- Closes one end of a steel channel that stands upside down on a mower deck and covers a belt. There is one at the front and one at the rear.
- Datum: deck top, on the channel's centreline.
- Inside, the channel is 287.3 mm wide and 33.6 mm high. Its upper corners have an 8 mm inside radius.
- At the rear, a clutch lead enters 120 mm off centre, on the mower's right, and 14 mm up, through a rubber grommet made for a 12 mm hole in 3 mm sheet.
- The belt space needs some air from the front.
- Grass, dust and vibration; no load beyond stiffening the channel.
- 600 a year.

This is a closing plate, so I keep it to one flat laser blank in 3 mm mild steel. That thickness suits the grommet's groove, and welded into the channel it stops the flanges from spreading under the engine's shaking.

The opening is 287.3 by 33.6 mm. A blank of that size would have no play, and a channel folded half a millimetre narrow or low wouldn't take it. So the blank is 286.3 by 33.1 mm: 0.5 mm less at each wall and under the roof, which the weld fills. The upper corners have a 9 mm radius, 1 mm more than the channel's own bend. A square corner would ride on the bend and hold the plate off the roof.

The only hole is 12 mm, at the place of the clutch lead. The front needs no lead, but it does need air, and the same hole gives it. One drawing then covers both ends, and the welder can't mix them up. He can still turn a plate round, so a note in the model, for the drawing, says that at the rear the hole goes to the mower's right; the wrong way round, it misses the lead by 240 mm.

The model, in CadQuery:

```python
"""Bridge end. The hole takes the grommet of the clutch's lead; in the front end it airs the belt.

Drawn lying flat: X runs from the channel's centreline to the mower's right, Y up from the deck top, and Z = 0 is the middle of the sheet.
Note for the drawing: at the rear, the hole goes to the mower's right.
"""

import cadquery as cq

GA11 = 3.04
PL6 = 6.35
DECK_Z = 200
BRIDGE_Z = 240
BRIDGE_HALF = 150
CLUTCH_LEAD_AT = (120, 14)
PLAY = 0.5  # at each wall and under the roof, for a channel folded narrow or low; the weld fills it
BEND_R = {PL6: 8}

half, top = BRIDGE_HALF - PL6 - PLAY, BRIDGE_Z - PL6 - DECK_Z - PLAY

result = (
    cq.Workplane("XY")
    .box(2 * half, top, GA11, centered=(True, False, True))
    .edges("|Z and >Y")
    .fillet(BEND_R[PL6] + 1)
    .faces(">Z")
    .workplane(origin=(0, 0, 0))
    .pushPoints([CLUTCH_LEAD_AT])
    .hole(12)
)
```
